Both the motor and the handwheel of a gate valve drive its lead screw through this part, which stands on a clutch flange and runs on a steel journal of 17.95 mm. Heights are from that flange: the mating gear, 48 teeth of module 1.5 and 20° on an axis 60 mm away, has its teeth from 1 to 11 mm, and the handwheel rests at 13 mm; from the wheel hang two 4.95 mm steel pins, opposite each other on a 33 mm circle, which reach 17 mm down through this part into the 10 mm gaps between the clutch's four jaws, and must still drive it when the wheel is lifted by 5.5 mm. The hand's torque reaches 10 N·m, and the shop, which needs 300 a year, can't harden steel.

With 60 mm between centres, the tooth count is 2 × 60/1.5 − 48 = 32. The teeth are hobbed in a turned C45 blank and left unhardened: 10/0.024 = 417 N on the gear's 10 mm face gives about 417/(10 × 1.5 × 0.36) = 77 MPa.

The pinion is 13 mm wide, so it fills the space up to the handwheel and overlaps the gear on both sides. With the wheel lifted, the pins still reach 17 − 5.5 = 11.5 mm into it. They then turn it on the standing journal, for which the 18 mm bore leaves 0.05 mm of play.

Each pin pushes with 10/(2 × 0.0165) = 303 N. Their holes are 5.3 mm wide, loose enough for two pins to slide together. Between hole and tooth root 3 mm of steel remains. With 28 teeth, the root radius would be 19.12 mm and the holes, which reach 19.15 mm, would break through.

The part in CadQuery (millimetres):

```python
"""Pinion."""

from math import acos, asin, cos, degrees, pi, radians, sin, tan
import cadquery as cq

MODULE = 1.5
PINION_TEETH = 32
BACKLASH = 0.1
PINION_W = 13
JOURNAL_D = 18
JAW_GAP = 10
JAWS = 4
DOG_D = 5
DOG_HOLE = 5.3
DOG_CIRCLE = 33


def circle_of(d, n, start=0, at=(0, 0)):
    """n places on a circle of diameter d."""
    angles = [radians(start + 360 * i / n) for i in range(n)]
    return [(at[0] + d / 2 * cos(a), at[1] + d / 2 * sin(a)) for a in angles]


DOGS = circle_of(DOG_CIRCLE, 2, 180 / JAWS + degrees(asin((JAW_GAP - DOG_D) / DOG_CIRCLE)))  # each against a jaw


def toothed(teeth):
    """Outline of an involute spur gear, 20 degrees, with a tooth on +x."""
    pitch = MODULE * teeth / 2
    base, root, tip = pitch * cos(radians(20)), pitch - 1.25 * MODULE, pitch + MODULE

    def flank(r, side, turn):
        a = acos(min(1, base / r))
        half = (pi * MODULE / 2 - BACKLASH) / (2 * pitch) + tan(radians(20)) - radians(20) - tan(a) + a
        return r * cos(turn + side * half), r * sin(turn + side * half)

    step = 2 * pi / teeth
    outline = cq.Workplane("XY").moveTo(*flank(root, -1, 0))
    for i in range(teeth):
        turn = i * step
        gap = turn + step / 2
        outline = (
            outline.lineTo(*flank(base, -1, turn))
            .threePointArc(flank(pitch, -1, turn), flank(tip, -1, turn))
            .lineTo(*flank(tip, 1, turn))
            .threePointArc(flank(pitch, 1, turn), flank(base, 1, turn))
            .lineTo(*flank(root, 1, turn))
            .threePointArc((root * cos(gap), root * sin(gap)), flank(root, -1, turn + step))
        )
    return outline.close()


result = (
    toothed(PINION_TEETH)
    .extrude(PINION_W)
    .faces(">Z")
    .workplane(origin=(0, 0, PINION_W))
    .hole(JOURNAL_D)
    .pushPoints(DOGS)
    .hole(DOG_HOLE)
)
```
